The optical read head of a linear stage hangs beside the moving table. Your part reaches out from the table's side and carries it.

Datum: the table's side face, at the part's underside, midway between two M4 threads; x outward, y along, z up. The threads are at y ±27, z 5.5, and 11.5 mm deep. A hanger with a flat top, 38 mm wide, reaches from x 26 to x 43 and meets the part at z 0. It has M6 threads at x 32, y ±10, 9 mm deep. On assembly the hanger is shifted by up to 0.3 mm and turned slightly to set the head's gap.

The hanging parts weigh about 0.2 kg, and the head must hold its place within a micrometre or so. Tooling may overhang the table's top at z 16, so stay below it. Dry indoor air; 200 a year.

The load is tiny and the demand is stiffness, so I use a solid piece of mild steel, milled, tumbled and blackened, 11 mm thick. It ends 5 mm below the table's top.

Against the table it is 67 mm wide and 25 mm deep. The two M4 screws run through that depth, parallel to the table, and pull a broad face against its side. At 35 mm long they still find 10 mm of thread.

Beyond the screws the arm narrows to a nose 40 mm wide, which covers the hanger and reaches 45 mm out. The step gives the screw heads their seats. Its inner corners have a radius of 3.5 mm, as large as the heads allow.

The M6 screws come from above, in counterbores 6.5 mm deep, so the heads are sunk. Their 6.6 mm holes give the 0.3 mm of shift for setting the gap.

CAD program (CadQuery, mm):

```python
"""Head arm."""

import cadquery as cq

CLEAR = {2: 2.2, 2.5: 2.9, 3: 3.4, 4: 4.5, 5: 5.5, 6: 6.6, 8: 9}
COUNTERBORE = {3: 6.5, 4: 8, 5: 10, 6: 11, 8: 15}
TABLE_W = 220
ARM_W = 67
ARM_L = 25
ARM_T = 11
NOSE_W = 40
NOSE_L = 45
ARM_R = 3.5
ARM_PITCH = 54
HANGER_SCREW_X = 142
HANGER_PITCH = 20
HANGER_SINK = 6.5

ARM = [(0, -ARM_W / 2), (ARM_L, -ARM_W / 2), (ARM_L, -NOSE_W / 2), (NOSE_L, -NOSE_W / 2), (NOSE_L, NOSE_W / 2), (ARM_L, NOSE_W / 2), (ARM_L, ARM_W / 2), (0, ARM_W / 2)]
HANGER_YS = (-HANGER_PITCH / 2, HANGER_PITCH / 2)

arm = (
    cq.Workplane("XY")
    .polyline(ARM)
    .close()
    .extrude(ARM_T)
    .edges("|Z")
    .filter(lambda e: abs(e.Center().x - ARM_L) < 0.01 and abs(e.Center().y) < ARM_PITCH / 2)
    .fillet(ARM_R)
)
arm = (
    arm.copyWorkplane(cq.Workplane("YZ", origin=(ARM_L, 0, ARM_T / 2)))
    .pushPoints([(side * ARM_PITCH / 2, 0) for side in (-1, 1)])
    .hole(CLEAR[4], ARM_L)
)
arm = (
    arm.copyWorkplane(cq.Workplane("XY", origin=(0, 0, ARM_T)))
    .pushPoints([(HANGER_SCREW_X - TABLE_W / 2, y) for y in HANGER_YS])
    .cboreHole(CLEAR[6], COUNTERBORE[6], HANGER_SINK)
)

result = arm
```
